This is the central body of a micro servo; everything else is mounted in it. Datum: middle of the footprint at the servo's floor, z up.

- Seams at z 5.4 and 14.5; outline 21.5 × 11.6 at the upper one.
- Motor at x 6.15: 7.0 across, front face at z 11.0, nose 2.7.
- Potentiometer at x -4.85: 8.4 across, flat 3.6 from its axis toward the motor, 2.8 thick, top at z 11.0.
- Its 1.3 shaft passes upward; a 2.2 collar has its underside at z 12.73 and needs 0.07 float.
- Gear pin, 1.0, at x 1.15, foot at z 10.35; lowest gear's underside at z 12.32.
- Gears up to 9.85 across on both axles.
- Board 12 × 9.6 × 0.8, centred at x -3.75, underside at z 6.8; its two corners toward -x are cut off at 45°, 2.4 along each edge, to clear the screw column.
- Two 1.0 screws at (9.55, -4.6) and (-9.55, 4.6).
- Flat lead, three 0.9 cores, leaves toward -x.
- Loads: 20 N down the shaft, 18 N sideways.
- 300,000 a year.

Gears must go in from above and electrics from below, so a deck at z 12.0 divides the case. It is 1.0 mm thick over the potentiometer. PA6, injection moulded, fills the 0.7 mm walls left beside the largest gears.

- **Push:** a 2.9 mm boss meets the collar. 20 N on 1.96 mm² gives 10 MPa.
- **Side load:** the boss lengthens the shaft's bore to about 1.56 mm, so 18 / (1.3 × 1.56) = 9 MPa.
- **Pin:** a blind seat, 1.91 mm deep, keeps it from dropping through.
- **Motor and potentiometer:** each sits in a 2.9 mm deep socket with three crush ribs, which take up the moulding scatter. The flat keys the potentiometer.
- **Board:** two rails set its height, and four ribs with tapered tips guide it over the terminals.
- **Lead:** a notch 4.2 wide and 1.2 high takes the cores side by side.

Coring between the sockets avoids thick lumps that would sink. The outside has 0.5° of draft from the upper rim.

The part in build123d (millimetres):

```python
"""Middle case."""

import math
from build123d import *

LENGTH = 21.5
WIDTH = 11.6
CORNER_R = 0.9
Z_LOW_SEAM = 5.4
Z_TOP_SEAM = 14.5
Z_TOWER = 22.7
PIP_H = 0.6
RELIEF = 2.4
NOTCH_W, NOTCH_H = 4.2, 1.2
WALL, DRAFT = 0.8, 0.5
SLOPE = math.tan(math.radians(DRAFT))
LOW_INSET = (Z_TOP_SEAM - Z_LOW_SEAM) * SLOPE
STAGE_1 = (0.2, 8, 42, 0.25, (0.95, 0.85), (0.95, 0.85))
STAGE_4 = (0.4, 7, 23, 0.15, (0.95, 0.85), (0.85, 0.75))


def centres(stage):
    return stage[0] * (stage[1] + stage[2]) / 2


X_OUT = -4.85
X_PIN = X_OUT + centres(STAGE_4)
X_MOTOR = X_PIN + centres(STAGE_1)
Z_DECK, DECK_T, PAD_D, PAD_H, SHAFT_BOSS_D = 12.0, 1.0, 2.4, 0.26, 2.9
FLOAT, SHAFT_FLOAT = 0.06, 0.07  # at each face on the gear pin, and on the sensor shaft
WHEEL_GAP = 0.38
A_FACE = 0.6
Z_A = Z_DECK + PAD_H + FLOAT
Z_B = Z_A + A_FACE + WHEEL_GAP
Z_CEILING = Z_DECK - DECK_T
BEARING_PLAY, PLAY = 0.03, 0.1  # on the diameter of each greased bore, and of each socket
GAP = 0.1  # between faces that mustn't touch when the case is shut
CRUSH, CRUSH_R = 0.1, 0.4  # height and radius of the ribs that a press fit flattens
PIN_L = 11.3
PIN_CHAMFER = 0.1
PIN_SEAT_D = 1.01
SHAFT_D = 1.3
SHAFT_COLLAR_H = 0.5
Z_COLLAR = Z_B - SHAFT_FLOAT - SHAFT_COLLAR_H
GEAR_ROOM_R = 5.1
LIP_T, LIP_H, LIP_CORNER_R, LIP_GAP, LIP_END_GAP, LIP_CHAMFER, FIT = 0.6, 0.4, 2.0, 5.5, 5.2, 0.1, 0.06
STEP_T, STEP_H = 0.38, 0.5  # stepped joint at the lower seam
COLUMN_R, COLUMN_CLEAR, INNER_R = 1.2, 2.7, 0.22
SEAT_DEPTH = 2.9
LEAD_IN = 0.3
CORE_D, CORE_X, CORE_Y, MID_CORE_D, MID_CORE_DEPTH = 2.6, 0.8, 3.1, 2.0, 1.4
CORNER_CORE_D, CORNER_CORE_INSET = 1.3, 1.8
RAIL_Y, RAIL_H, BOARD_RIB_XS, BOARD_RIB_LEAD = 4.45, 0.5, (-6.4, 1.2), 0.6
Z_SEAT = Z_CEILING - SEAT_DEPTH
SCREW_X, SCREW_Y = LENGTH / 2 - RELIEF / 2, WIDTH / 2 - RELIEF / 2
SCREW_PLACES = [(SCREW_X, -SCREW_Y), (-SCREW_X, SCREW_Y)]
SCREW_CLEAR_D = 1.15
PIN_SCREW_L = 1.4
PIN_FLOAT = 0.25
Z_PIN = Z_TOWER + PIP_H - PIN_SCREW_L - PIN_FLOAT - PIN_L
MOTOR_D = 7.0
MOTOR_NOSE_D = 2.7
POT_D = 8.4
POT_FLAT = 3.6
BOARD_L, BOARD_W, BOARD_T, BOARD_CORNER, X_BOARD = 12.0, 9.6, 0.8, 2.4, -3.75
Z_BOARD = Z_SEAT - RAIL_H - BOARD_T  # the face with the parts, which looks down
UP = (Align.CENTER, Align.CENTER, Align.MIN)
DOWN = (Align.CENTER, Align.CENTER, Align.MAX)


def outline(inset=0.0, corner=None):
    """The case's plan, drawn in by inset."""
    with BuildSketch() as plan:
        RectangleRounded(LENGTH - 2 * inset, WIDTH - 2 * inset, corner or max(CORNER_R - inset, 0.3))
    return plan.sketch


def rim(outer, inner, clear):
    """A band round the case between two plans, broken at the screw columns."""
    with BuildSketch() as band:
        add(outer)
        add(inner, mode=Mode.SUBTRACT)
        with Locations(*SCREW_PLACES):
            Rectangle(clear, clear, mode=Mode.SUBTRACT)
    return band.sketch


def flatted(diameter, flat):
    """A circle with a flat on its +x side, so far from the axis."""
    with BuildSketch() as section:
        Circle(diameter / 2)
        with Locations((flat, 0)):
            Rectangle(diameter, diameter, align=(Align.MIN, Align.CENTER), mode=Mode.SUBTRACT)
    return section.sketch


def at_height(z, sketch, x=0.0):
    return Pos(x, 0, z) * sketch


def drafted(radius, height, mode=Mode.ADD):
    """A round boss or pocket that narrows upward by the draft."""
    return Cone(radius, radius - height * SLOPE, height, align=UP, mode=mode)


def room(inset, z_mouth, z_floor):
    """The hollow of a case part, drafted from its mouth, less the two screw columns."""
    depth = z_floor - z_mouth
    with BuildPart() as hollow:
        extrude(at_height(z_mouth, outline(inset)), depth, taper=DRAFT)
        fillet(hollow.edges().group_by(Axis.Z)[-1 if depth > 0 else 0], INNER_R)
        with Locations(*[Location((x, y, z_mouth), (0 if depth > 0 else 180, 0, 0)) for x, y in SCREW_PLACES]):
            Cone(COLUMN_R, COLUMN_R + abs(depth) * SLOPE, abs(depth), align=UP, mode=Mode.SUBTRACT)
    return hollow.part


bay_inset, z_step = LOW_INSET + WALL, Z_LOW_SEAM + STEP_H + GAP
well = outline(WALL + FIT + LIP_T, LIP_CORNER_R)
with BuildSketch() as lip:
    add(rim(outline(WALL + FIT), well, COLUMN_CLEAR))
    with Locations(((X_OUT + X_PIN) / 2, 0)):
        Rectangle(X_PIN - X_OUT + LIP_GAP, WIDTH, mode=Mode.SUBTRACT)
    Rectangle(LENGTH, LIP_END_GAP, align=(Align.MAX, Align.CENTER), mode=Mode.SUBTRACT)
with BuildPart() as board_seat:
    for way in (-1, 1):
        with Locations((X_BOARD + BOARD_CORNER / 2, way * (RAIL_Y + WALL / 2), Z_SEAT)):
            Box(BOARD_L - BOARD_CORNER, WALL, RAIL_H, align=DOWN)
        with Locations(*[(x, way * ((BOARD_W + FIT) / 2 + CRUSH_R), Z_BOARD) for x in BOARD_RIB_XS]):
            Cylinder(CRUSH_R, Z_SEAT - Z_BOARD, align=UP)
            Cone(CRUSH_R / 4, CRUSH_R, BOARD_RIB_LEAD, align=DOWN)
with BuildPart() as socket:
    with Locations((X_MOTOR, 0, Z_SEAT)):
        Cone(MOTOR_D / 2 + LEAD_IN, MOTOR_D / 2, LEAD_IN, align=UP)
        Cylinder(MOTOR_D / 2 + LEAD_IN, LEAD_IN, align=DOWN)
    extrude(at_height(Z_SEAT, outline(bay_inset + FIT)), LEAD_IN, both=True, mode=Mode.INTERSECT)
    with Locations((X_MOTOR, 0, Z_SEAT)):
        Cylinder((MOTOR_D + PLAY) / 2, SEAT_DEPTH, align=UP)
        Cylinder((MOTOR_NOSE_D + PLAY) / 2, Z_TOP_SEAM - Z_SEAT, align=UP)
    with Locations((X_MOTOR, 0, Z_SEAT + 2 * LEAD_IN)):
        with PolarLocations(MOTOR_D / 2 - CRUSH / 2 + CRUSH_R, 3, start_angle=60):
            Cylinder(CRUSH_R, SEAT_DEPTH - 2 * LEAD_IN, align=UP, mode=Mode.SUBTRACT)
            Cone(CRUSH_R / 2, CRUSH_R, LEAD_IN, align=DOWN, mode=Mode.SUBTRACT)
with BuildSketch() as pot_seat:
    add(flatted(POT_D + PLAY, POT_FLAT))
    with PolarLocations(POT_D / 2 - CRUSH + CRUSH_R, 3, start_angle=60):
        Circle(CRUSH_R, mode=Mode.SUBTRACT)

with BuildPart() as case:
    extrude(at_height(Z_TOP_SEAM, outline()), Z_LOW_SEAM - Z_TOP_SEAM, taper=DRAFT)
    # Locating lip and sunken gear deck; a push on the output comes down the sensor shaft, whose collar lands on the boss
    extrude(at_height(Z_TOP_SEAM, lip.sketch), LIP_H)
    chamfer(case.edges().group_by(Axis.Z)[-1], LIP_CHAMFER)
    extrude(at_height(Z_DECK, well), Z_TOP_SEAM - Z_DECK, mode=Mode.SUBTRACT)
    with Locations((X_OUT, 0, Z_DECK), (X_PIN, 0, Z_DECK)):
        Cylinder(GEAR_ROOM_R, Z_TOP_SEAM - Z_DECK, align=UP, mode=Mode.SUBTRACT)
    for x, diameter, top in ((X_OUT, SHAFT_BOSS_D, Z_COLLAR - SHAFT_FLOAT), (X_PIN, PAD_D, Z_DECK + PAD_H)):
        with Locations((x, 0, Z_DECK)):
            Cylinder(diameter / 2, top - Z_DECK, align=UP)
    with Locations((X_OUT, 0, Z_COLLAR - SHAFT_FLOAT)):
        CounterSinkHole((SHAFT_D + BEARING_PLAY) / 2, (SHAFT_D + BEARING_PLAY) / 2 + PIN_CHAMFER, Z_COLLAR - Z_SEAT, 90)
    with Locations((X_PIN, 0, Z_DECK + PAD_H)):
        CounterSinkHole(PIN_SEAT_D / 2, PIN_SEAT_D / 2 + PIN_CHAMFER, Z_DECK + PAD_H - Z_PIN, 90)
    # Bay with the screw columns; four ribs guide the board over the potentiometer's terminals and onto two rails
    add(room(bay_inset, Z_LOW_SEAM, Z_SEAT), mode=Mode.SUBTRACT)
    with Locations(*[(x, y, Z_LOW_SEAM) for x, y in SCREW_PLACES]):
        Cylinder(SCREW_CLEAR_D / 2, Z_TOP_SEAM - Z_LOW_SEAM, align=UP, mode=Mode.SUBTRACT)
    add(board_seat.part)
    rebate = rim(outline(LOW_INSET + STEP_T), outline(bay_inset + 1.5 * FIT), COLUMN_CLEAR - 2 * FIT)
    extrude(at_height(Z_LOW_SEAM, rebate), z_step - Z_LOW_SEAM, mode=Mode.SUBTRACT)
    # The motor's socket and the potentiometer's flatted seat, each with three ribs, and the coring between them
    add(socket.part, mode=Mode.SUBTRACT)
    extrude(at_height(Z_SEAT, pot_seat.sketch, X_OUT), SEAT_DEPTH, mode=Mode.SUBTRACT)
    with Locations((X_OUT, 0, Z_SEAT)):
        Cone(POT_D / 2 + LEAD_IN / 2, POT_D / 2 - LEAD_IN, 1.5 * LEAD_IN, align=UP, arc_size=270, rotation=(0, 0, 45), mode=Mode.SUBTRACT)
    with Locations(*[(CORE_X, way * CORE_Y, Z_SEAT) for way in (-1, 1)]):
        drafted(CORE_D / 2, SEAT_DEPTH, Mode.SUBTRACT)
    with Locations((CORE_X, 0, Z_SEAT)):
        drafted(MID_CORE_D / 2, MID_CORE_DEPTH, Mode.SUBTRACT)
    with Locations(*[(way * (LENGTH / 2 - CORNER_CORE_INSET), way * (WIDTH / 2 - CORNER_CORE_INSET), Z_SEAT) for way in (-1, 1)]):
        drafted(CORNER_CORE_D / 2, SEAT_DEPTH, Mode.SUBTRACT)
    # Notch of the lead
    with Locations((-LENGTH / 2, 0, Z_LOW_SEAM)):
        Box(3 * WALL, NOTCH_W, NOTCH_H, align=UP, mode=Mode.SUBTRACT)

result = case.part
```
